This shell carries the whole mower; we need 150 a year. Measure x back from its front edge, z up from the ground, y from the middle.

- Tracks: inner edges at y ±291. Keep 125 mm ground clearance.
- Both sides: M20 pivot bolt at x 380, z 215, with up to 4.5 kN acting at y ±257, and a 6 mm S235 doubler, 96 mm across, welded inside the wall round its hole; 30 mm drive shaft at x 850, z 243, with four M10 bolts on an 83 mm square.
- Side ledges join at z 393. From x 725 to 940 the walls rise to z 485 round the electrics.
- Left wall, z 448: panel units of 19, 28 and 22 mm at x 767, 809 and 852.
- Right wall (x, z): M12 lever bolt (765, 415), 12 mm switch (765, 458), 60 mm fan (884, 440), M8 cable clips (477, 316) and (517, 316).
- Floor: M8 battery bolts at x 832, y ±102.

Mud and rain get in.

Floor and walls carry every load between tracks, pivots and drives, so I make them from one sheet: a U of 4 mm S355, laser-cut and bent twice, 940 mm long. There is no seam along the bottom corners. At 570 mm wide it leaves 6 mm to each track, and its floor lies 141 mm above the ground.

At the pivot, 4.5 kN on a 20.3 mm hole in 4 mm is a pressure of 55 MPa, well within the steel. But the load acts 26 mm inside the middle of the wall, and bends it with 117 N m. Gripped over the bolt head's 30 mm, the 4 mm alone would see 6 × 117 000 / (2π × 15 × 4²) = 466 MPa, above its yield of 355. So the wall needs its doubler before the pivot is loaded: by stiffness the 6 mm takes 77% of the moment, at 160 MPa, and the wall then sees at most 146 MPa, at the doubler's rim.

The walls step down from 485 to 393 mm ahead of x 725, where the ledges join. Both ends stay open. All interface holes are cut flat, before bending. The fan's grille is three rings of 4.2 mm slots in the wall itself, so it needs no separate guard.

Four 30 mm and two 15 mm holes drain the floor. Each wall also has five 9 mm holes near the front.

The model, in build123d:

```python
"""Tub."""

from build123d import *

SIDES = (-1, 1)  # left, right
BEND_R = {2: 2, 3: 4, 4: 5, 6: 8}  # inside radius by thickness
CLEAR = {3: 3.4, 4: 4.5, 5: 5.5, 6: 6.6, 8: 9, 10: 11, 12: 13, 16: 17, 20: 21}  # clearance holes
TUB_T, TUB_L, TUB_Y, TUB_Z = 4, 940, 285, 141
LEDGE_Z = 393
BOX_X, BOX_Z = 725, 485
WALL_HOLES = [(68, 366), (140, 366), (213, 366), (140, 278), (213, 278)]
CLIP_X = (477, 517)
CLIP_Z = 316
PORT_X, METER_X, STOP_X, PANEL_Z = 767, 809, 852, 448
PORT_D, METER_D, STOP_D = 19.2, 28.2, 22.3  # GX19 socket, round meter, 22 mm stop button
FAN_AT, FAN_PITCH = (884, 440), 50  # 60 mm fan
SPROCKET_X = 850
SPROCKET_Z = 243
UCF_E = 83
PIVOT_X = 380
PIVOT_Z = 215
LEVER_AT = (765, 415)
SWITCH_AT = (LEVER_AT[0], 458)
BATTERY_X = 832
STRAP_Y = 102


def square(pitch, centre=(0, 0)):
    return [(centre[0] + a * pitch / 2, centre[1] + b * pitch / 2) for a in SIDES for b in SIDES]


def outline(*corners):
    """A polygon; a third number rounds that corner."""
    points = [c[:2] for c in corners]
    if sum(a[0] * b[1] - a[1] * b[0] for a, b in zip(points, points[1:] + points[:1])) < 0:
        points.reverse()
    with BuildSketch(mode=Mode.PRIVATE) as shape:
        Polygon(*points, align=None)
        for corner in corners:
            if len(corner) == 3:
                fillet(shape.vertices().sort_by_distance((*corner[:2], 0))[0], corner[2])
    return shape.sketch


def folded(points, t, r=None):
    """The section of a sheet that is bent along points, with its thickness to their left."""
    r = r or BEND_R[t]
    ways = [(Vector(b) - Vector(a)).normalized() for a, b in zip(points, points[1:])]
    near, far = [], []
    for point, a, b in zip(points, ways[:1] + ways, ways + ways[-1:]):
        turn = a.cross(b).Z
        other = Vector(point) + Vector(0, 0, 1).cross(a + b) * (t / (1 + a.dot(b)))
        radii = [(), ()] if abs(turn) < 1e-6 else [(r + t,), (r,)] if turn > 0 else [(r,), (r + t,)]
        near.append((*point, *radii[0]))
        far.append((other.X, other.Y, *radii[1]))
    return outline(*near, *far[::-1])


def barrel(d, y0, y1, at=(0, 0), mode=Mode.ADD):
    """A cylinder along y."""
    with Locations((at[0], (y0 + y1) / 2, at[1])):
        Cylinder(d / 2, abs(y1 - y0), rotation=(90, 0, 0), mode=mode)


def side_plane(y):
    """Sketches in x and z at this y; they extrude toward -y."""
    return Plane.XZ.offset(-y)


with BuildPart() as tub:
    with BuildSketch(Plane.YZ):
        add(folded([(-TUB_Y, BOX_Z), (-TUB_Y, TUB_Z), (TUB_Y, TUB_Z), (TUB_Y, BOX_Z)], TUB_T))
    extrude(amount=TUB_L)
    with BuildSketch(Plane.XZ):
        add(outline((0, LEDGE_Z), (BOX_X, LEDGE_Z), (BOX_X, BOX_Z), (0, BOX_Z)))
        with Locations(*WALL_HOLES):
            Circle(CLEAR[8] / 2)
        with Locations((PIVOT_X, PIVOT_Z)):
            Circle(10.15)
        with Locations((SPROCKET_X, SPROCKET_Z)):
            Circle(23)
        with Locations(*square(UCF_E, (SPROCKET_X, SPROCKET_Z))):
            Circle(CLEAR[10] / 2)
    extrude(amount=TUB_Y, both=True, mode=Mode.SUBTRACT)
    for x, d in ((PORT_X, PORT_D), (METER_X, METER_D), (STOP_X, STOP_D)):
        barrel(d, -TUB_Y, 0, (x, PANEL_Z), Mode.SUBTRACT)
    barrel(CLEAR[12], 0, TUB_Y, LEVER_AT, Mode.SUBTRACT)
    barrel(12.5, 0, TUB_Y, SWITCH_AT, Mode.SUBTRACT)
    for x in CLIP_X:
        barrel(CLEAR[8], 0, TUB_Y, (x, CLIP_Z), Mode.SUBTRACT)
    with BuildSketch(side_plane(TUB_Y)):  # fan grille
        for r in (9, 17, 25):
            for turn in (0, 90, 180, 270):
                with Locations(FAN_AT):
                    SlotArc(Edge.make_circle(r, start_angle=turn - 45 + 240 / r, end_angle=turn + 45 - 240 / r), 4.2)
        with Locations(*square(FAN_PITCH, FAN_AT)):
            Circle(CLEAR[4] / 2)
    extrude(amount=TUB_T, mode=Mode.SUBTRACT)
    with BuildSketch(Plane.XY.offset(TUB_Z)):  # drains, and holes for the battery strap
        with Locations(*[(x, y) for x in (250, 650) for y in (-150, 150)]):
            Circle(15)
        with Locations(*[(900, s * 125) for s in SIDES]):
            Circle(7.5)
        with Locations(*[(BATTERY_X, s * STRAP_Y) for s in SIDES]):
            Circle(CLEAR[8] / 2)
    extrude(amount=TUB_T, mode=Mode.SUBTRACT)

result = tub.part
```
